Please design the seal between a bait boat's hopper and its hull, 3,000 a year. Bait drops through an opening in the hull's roof, and splash from there must not reach the electronics beside it.

Take the opening's centre as datum, X along the boat. The opening is 298 x 82 mm. The deck carries a closed rib that presses down round it. The rib is 1.6 mm wide, its middle line is a rectangle of 315.5 x 102.5 mm with 11 mm corners, and it stops 2.5 mm above the flat roof when the deck is screwed down.

The roof's land ends at Y = ±54.1. Inside the rib stand six bosses, 7.2 mm across, at X = -115, 0 and 115, Y = ±44.7. Beyond each end are towers, 8 mm across, at X = ±166, Y = ±7. The deck comes off for repairs and goes back on.

The bosses reach out to Y = 44.7 + 3.6 = 48.3 and the land ends at 54.1, which leaves 5.8 mm for the seal along the sides. I make the ring 5.5 mm wide, from 48.5 to 54 mm, with the 1.6 mm rib on its middle. That gives nearly 2 mm on each side for a deck that goes on slightly askew.

Closed-cell foam does not soak up water and seals at a light load, so the roof is not bowed by it. At 4 mm thick it is pressed to 2.5 mm, a squeeze of 37.5 %, which also takes up unevenness in two large mouldings.

The ring is 321 x 108 mm outside, with 14 mm corners. Its ends lie at X = ±160.5, 1.5 mm short of the towers. It is flat and of one thickness, so it is die-cut from sheet in one piece, without a joint that could leak.

The model, in FreeCAD:

```python
"""Hopper gasket, drawn in the boat's frame: the opening's centre, the brief's datum, lies at X = 226.5, Y = 0."""

import FreeCAD as App
import Part
from FreeCAD import Vector

GASKET_T = 4
THROAT_L = 291
HOPPER_SEAL_HALF, HOPPER_SEAL_END, HOPPER_SEAL_W = 54, 15, 5.5
DOOR_X = 226.5


def panel(z, length, width, corner, height, x=0, y=0):
    box = Part.makeBox(length, width, height, Vector(x - length / 2, y - width / 2, z))
    upright = [e for e in box.Edges if abs(e.Vertexes[0].Z - e.Vertexes[-1].Z) > height / 2]
    return box.makeFillet(corner, upright)


def hopper_ring(z, grow, height):
    return panel(z, THROAT_L + 2 * (HOPPER_SEAL_END + grow), 2 * (HOPPER_SEAL_HALF + grow), 14 + grow, height, DOOR_X)


gasket = hopper_ring(0, 0, GASKET_T).cut(hopper_ring(0, -HOPPER_SEAL_W, GASKET_T))

result = gasket
Part.show(result)
```
